A paint roller turns on a fixed 10 mm steel axle and must stay in the middle of its trough. A loose piece on the axle at each end keeps it there.

1. The roller's plastic hub is 13.9 mm across, and its end face is 87.3 mm from the middle. The hub lies 2 mm deep in a dish 28 mm across.
2. On the outer side, the 6 mm rod of a rocking frame crosses the axle, its inner face 119 mm from the middle. There the axle is turned down to 8 mm, and the rod hooks over it in a bend whose centre line has a radius of 7.2 mm.
3. The roller must turn freely, with less than 1 mm of end float each way between the frame's sides.
4. Side forces are a few newtons.
5. The piece slides off by hand for washing, and dried paint must not lock it on.
6. 2,000 a year.

The gap between hub and frame is 31.7 mm. A plain tube 31.3 mm long fills it with 0.2 mm free at each end. The frame's rod is round, so the roller floats about 0.6 mm each way between the frame's sides and never binds. No clip or collar is needed, and the piece slides off once the frame is lifted away and the axle is out.

I use mild steel tube, 12 mm outside with a 0.8 mm wall. The 10.4 mm bore leaves 0.4 mm on the axle, enough to slide after a wash. The 12 mm outside stays within the 13.9 mm hub, so it bears on the hub's end alone and enters the dish freely. Side forces are far below what the wall can carry. It is sawn to length, tumbled so that no burr cuts the plastic hub, and zinc plated.

The part in OpenSCAD (millimetres):

```openscad
// Roller sleeve. Z runs outward along the axle; z = 0 is the end at the hub, 87.5 mm from the roller's middle.

$fn = 96;

LONG_ROLLER_L = 175;
CAP_T = 1.8;
CAP_HUB_SINK = 2;
TUBE_D = 12;
TUBE_T = 0.8;
END_PLAY = 0.2;
ROD_D = 6;
FRAME_X = 122;
ROLLER_SHOULDER_X = FRAME_X - ROD_D / 2;
ROLLER_TUBE_X = LONG_ROLLER_L / 2 + CAP_T - CAP_HUB_SINK + END_PLAY;
ROLLER_TUBE_L = ROLLER_SHOULDER_X - END_PLAY - ROLLER_TUBE_X;
d = TUBE_D;
wall = TUBE_T;
length = ROLLER_TUBE_L;

linear_extrude(height = length)
    difference() {
        circle(d = d);
        circle(r = d / 2 - wall);
    }
```
